- Deck of a small quadcopter: it closes the clamp on four arms from above, carries the electronics and takes their heat. 1,500 a year; no carbon sheet.
- From the stack's centre (x left, y rear, mm), M3 screws come up from below and need threads here at (±24.8, -21.4), (±23.1, 25.1) and (±10, ±10).
- M3 screws pass through at (±12.5, -25.5), (±12.5, 24.5), (±10, 63.5), and at a spare 30.5 mm square centred at y = -1.
- Transmitter, 29 × 30 mm, centred at y = 44: M2 screws, 20 mm square.
- A speed controller sits 2 mm above on a soft thermal pad and sheds about 22 W. Its battery joints (|x| < 4, y 14.5 to 29) and a coil (|x| < 6, y -22 to -15) need room below.
- A tail bracket's two fins stand at |x| = 11.8 to 15, behind y = 60.
- Side panels hang beside this plate, from |x| = 15.2 outward, between y = 32 and 83.5.
- Light wires rise at the centre, y = -29.

Heat and threads decide this plate. 7075-T6 at 3 mm conducts the controller's 22 W away into the arms and is strong enough to hold pressed-in nuts.

Eight M3 clinch nuts give steel threads where the screws arrive from below. They must be the hardened grade, for sheet up to 90 HRB: 7075-T6 has about 87, and common steel ones take only 80. Each sits in a milled seat, 6.6 mm wide and 1.5 mm deep, so it ends flush and the thermal pad and board lie clear. The screw pulls the nut down onto its seat. The arm screws' nuts are at least 4.83 mm from the lobe's edge, just over the 4.8 mm that such nuts need.

Windows clear the battery joints and the coil; a third, under the transmitter, saves weight. A notch in the front edge lets the light wires up.

Two strips run back to y = 90 under the tail bracket's fins. They end in small ears with an M2 hole each. No screw uses these holes, as the fins above them are solid; they can be left out. All milling is from above in one set-up.

The model, in FreeCAD:

```python
"""Middle plate."""

import math
import FreeCAD as App
import Part
from FreeCAD import Vector

PLATE_T = 3
FRONT_POST = (12.5, -25.5)
REAR_POST = (12.5, 24.5)
TAIL_POST = (10, 63.5)
FRONT_BOLT, REAR_BOLT = (24.8, -21.4), (23.1, 25.1)
STACK_PITCH = 20  # 20 x 20 board pattern, M3
SPARE_PITCH, SPARE_Y = 30.5, -1  # 30.5 x 30.5 board pattern, M3
VTX_Y, VTX_PITCH = 44, 20  # 20 x 20 transmitter pattern, M2
M3_HOLE = 3.2
M2_HOLE = 2.2
PRESS_NUT_H = 1.5
PRESS_SHANK_D = 4.2
PRESS_SEAT_D = 6.6
WAIST_X = 17
FRONT_WAIST = [(30.6, -18, 1.5), (WAIST_X, -13.5, 13)]
REAR_WAIST = [(WAIST_X, 6, 14), (26.5, 14.5, 6), (32.5, 23.5, 2.5)]
LOBES = [(28, -28.7, 1.5), *FRONT_WAIST, *REAR_WAIST, (22, 32.4, 1.5), (17.3, 28.6, 1.6)]
MIDDLE_OUTLINE = [(6, -25), (6.5, -30), (15, -30, 4), *LOBES, (14.8, 30.5), (14.8, 83.2), (16.9, 86), (16.9, 90), (11, 90), (11, 71), (7.5, 67.5)]
PLATE_R = 2
JOINT_ROOM_X, JOINT_ROOM_Y = 4, 14.5  # room for the solder joints of the battery leads
MIDDLE_WINDOWS = [[(JOINT_ROOM_X, JOINT_ROOM_Y, 2), (JOINT_ROOM_X, 29, 2)], [(7, 33, 2), (7, 55, 2)], [(6, -22, 2), (6, -15, 2)]]  # under the battery pads, the transmitter and the converter's coil
TAIL_EAR = (14, 87.3)


def both(*points):
    """Each place on the left and on the right."""
    return [(side * x, y) for x, y in points for side in (1, -1)]


def square(pitch, y=0):
    return both((pitch / 2, y - pitch / 2), (pitch / 2, y + pitch / 2))


def flipped(points):
    return [(-p[0], *p[1:]) for p in points]


def whole(half):
    """A symmetric outline from its left half."""
    return half + flipped(half[::-1])


def outline(points):
    """A polygon with rounded corners; a point's third number is its own radius."""
    corners = rounded_corners(points, PLATE_R)
    edges = []
    for k, corner in enumerate(corners):
        edges.append(Part.Arc(*corner).toShape())
        edges.append(Part.makeLine(corner[-1], corners[(k + 1) % len(corners)][0]))
    return Part.Face(Part.Wire(edges))


def rounded_corners(points, radius):
    """Start, middle and end of each corner's arc."""
    places = [Vector(p[0], p[1], 0) for p in points]
    corners = []
    for k, point in enumerate(points):
        at, r = places[k], point[2] if len(point) > 2 else radius
        back, on = places[k - 1] - at, places[(k + 1) % len(places)] - at
        a, b = back / back.Length, on / on.Length
        half = a.getAngle(b) / 2
        reach = min(r / math.tan(half), 0.9 * back.Length, 0.9 * on.Length)
        middle = (a + b).normalize() * (reach * (1 - math.sin(half)) / math.cos(half))
        corners.append([at + a * reach, at + middle, at + b * reach])
    return corners


def cylinders(diameter, height, places, z=0):
    return [Part.makeCylinder(diameter / 2, height, Vector(x, y, z)) for x, y in places]


STACK_SCREWS, VTX_SCREWS = square(STACK_PITCH), square(VTX_PITCH, VTX_Y)
ARM_BOLTS, INNER_POSTS = both(FRONT_BOLT, REAR_BOLT), both(FRONT_POST, REAR_POST)

HOLES = {M3_HOLE: both(TAIL_POST) + INNER_POSTS + square(SPARE_PITCH, SPARE_Y), M2_HOLE: VTX_SCREWS + both(TAIL_EAR), PRESS_SHANK_D: ARM_BOLTS + STACK_SCREWS}

part = outline(whole(MIDDLE_OUTLINE)).extrude(Vector(0, 0, PLATE_T))
for window in MIDDLE_WINDOWS:
    part = part.cut(outline(whole(window)).extrude(Vector(0, 0, PLATE_T)))
for diameter, places in HOLES.items():
    part = part.cut(cylinders(diameter, PLATE_T, places))
part = part.cut(cylinders(PRESS_SEAT_D, PRESS_NUT_H, ARM_BOLTS + STACK_SCREWS, PLATE_T - PRESS_NUT_H))

result = part.removeSplitter()
Part.show(result)
```
